Twenty-eight arc magnets are bonded side by side in a drone motor's steel ring, and their lower ends must keep an even pitch while the adhesive cures and afterwards. From those ends upward, the gaps between magnets are 1.6 mm wide at 40.5 mm radius and slightly wider at the ring's bore of 87 mm, and the fixed core of 80 mm diameter begins at the same level; downward, the ring's edge lies at 2.5 mm and a fixed lead clamp at 3 mm. The rotor turns at 4,080 rpm, peak torque puts about 8 N on each magnet, spray and warm air pass by, and the motor is built 40,000 times a year.

Loose spacers would mean 28 pieces to place in each motor. One comb does the same: a ring with 28 teeth, pushed in from below after the magnets.

The teeth are 1.4 mm wide at the root, about 0.1 mm clear of each magnet, and 6 mm long. Their draft narrows them to 1.1 mm at the tip, so they find the gaps easily. They stand between 41.3 and 43.05 mm radius, behind the magnets' inner faces and well clear of the core.

The ring part is 2 mm high and ends 0.5 mm inside the steel ring's edge. That also leaves 1 mm to the lead clamp. Its outside of 86.7 mm leaves 0.15 mm for adhesive, and its bore is 82 mm.

Glass-filled nylon is stiff and doesn't carry flux from one magnet to the next, as steel would. A two-plate mould, parted where the teeth meet the ring, makes it without slides.

CAD program (FreeCAD, mm):

```python
"""Magnet spacer. A comb that keeps the magnets' lower ends at their pitch."""

import math

import FreeCAD as App
import Part
from FreeCAD import Vector

EDGE = 0.3  # the teeth stand in by this from the ring's outside and bore
POLES = 28
SPACER_D, SPACER_BORE, SPACER_H, COMB_W, COMB_H = 86.7, 82, 2, 1.4, 6
DRAFT = 1.5


def rectangle(x, length, width, z):
    return Part.makePolygon([
        Vector(x - length / 2, -width / 2, z),
        Vector(x + length / 2, -width / 2, z),
        Vector(x + length / 2, width / 2, z),
        Vector(x - length / 2, width / 2, z),
        Vector(x - length / 2, -width / 2, z),
    ])


base = Vector(0, 0, -SPACER_H)
ring = Part.makeCylinder(SPACER_D / 2, SPACER_H, base)
ring = ring.cut(Part.makeCylinder(SPACER_BORE / 2, SPACER_H, base))

radius = (SPACER_D + SPACER_BORE) / 4
length = (SPACER_D - SPACER_BORE) / 2 - 2 * EDGE
inset = COMB_H * math.tan(math.radians(DRAFT))
tooth = Part.makeLoft([
    rectangle(radius, length, COMB_W, 0),
    rectangle(radius, length - 2 * inset, COMB_W - 2 * inset, COMB_H),
], True, True)

teeth = [
    tooth.rotated(Vector(0, 0, 0), Vector(0, 0, 1), (i + 0.5) * 360 / POLES)
    for i in range(POLES)
]
spacer = ring.multiFuse(teeth).removeSplitter()

result = spacer
Part.show(result)
```
